Two folding blades must be carried on top of a drone's motor. The part that holds them from below is needed 4,000 times a year.

Datum: the motor's top face, on the shaft's axis; x along the blades when spread.

- The motor has a centring boss, 13.96 mm across and 3 mm high, and four M3 threads, 5 mm deep, 11.5 mm from the axis at 45° to x.
- Each blade turns on an 8 mm bush at x = ±24. An M4 screw from a plate above clamps the bush down on this part; it reaches 5.3 mm below the bush.
- Two 4 mm dowels at y = ±19 stop the blades' swing. They must be held firmly and stand at least 7 mm above this part.
- At 5,100 rpm each blade pulls outward with 1,700 N. The rotor lifts 90 N and takes 3 N m.
- Nothing may stick up under the blades except the dowels. Rain and spray.

Two pulls of 1,700 N in opposite directions want a straight path between the pivots. I mill a flat diamond from 6061-T6, 7 mm thick, with its long axis through both pivots. Outline and holes are cut from one side in one setting, so pivots and centre bore stay true to each other and the rotor starts near balance.

The narrowest section is across a pivot's hole. About 106 mm² remains there, so even if this part took a blade's whole pull alone the mean stress would be 16 MPa.

A 14 mm bore fits the motor's boss. The four M3 screws are sunk 3.2 mm, so their 3 mm heads stay below the blades and 8 mm screws still enter the motor by about 4 mm.

The M4 threads go right through. The dowel holes are 3.98 mm for a press fit, and 6.5 mm of grip holds the pins upright when a blade swings against them.

The model, in CadQuery:

```python
"""Hub."""

import math
import cadquery as cq

CLEAR3 = 3.4


def polar(r, *angles):
    return [(r * math.cos(math.radians(a)), r * math.sin(math.radians(a))) for a in angles]


PIN_PRESS = 0.02
SPIGOT_D = 14
HUB_SCREWS = polar(11.5, 45, 135, 225, 315)
BLADE_AT = 24
HUB_T = 7
BLADE_STOP = 19
BLADE_STOP_D = 4

BLADE_PIVOTS, BLADE_STOPS = polar(BLADE_AT, 0, 180), polar(BLADE_STOP, 90, 270)
HUB_PLAN = [(BLADE_AT + 14, 0), (0, 26), (-BLADE_AT - 14, 0), (0, -26)]
HUB_SINK = 3.2

hub = (
    cq.Workplane("XY")
    .polyline(HUB_PLAN).close()
    .extrude(HUB_T)
    .edges("|Z and (<X or >X)").fillet(8)
    .edges("|Z and (<Y or >Y)").fillet(7)
    .faces(">Z").workplane(origin=(0, 0, 0))
    .hole(SPIGOT_D)
    .pushPoints(BLADE_PIVOTS).hole(4)
    .pushPoints(BLADE_STOPS).hole(BLADE_STOP_D - PIN_PRESS)
    .pushPoints(HUB_SCREWS).cboreHole(CLEAR3, 6, HUB_SINK)
)

result = hub
```
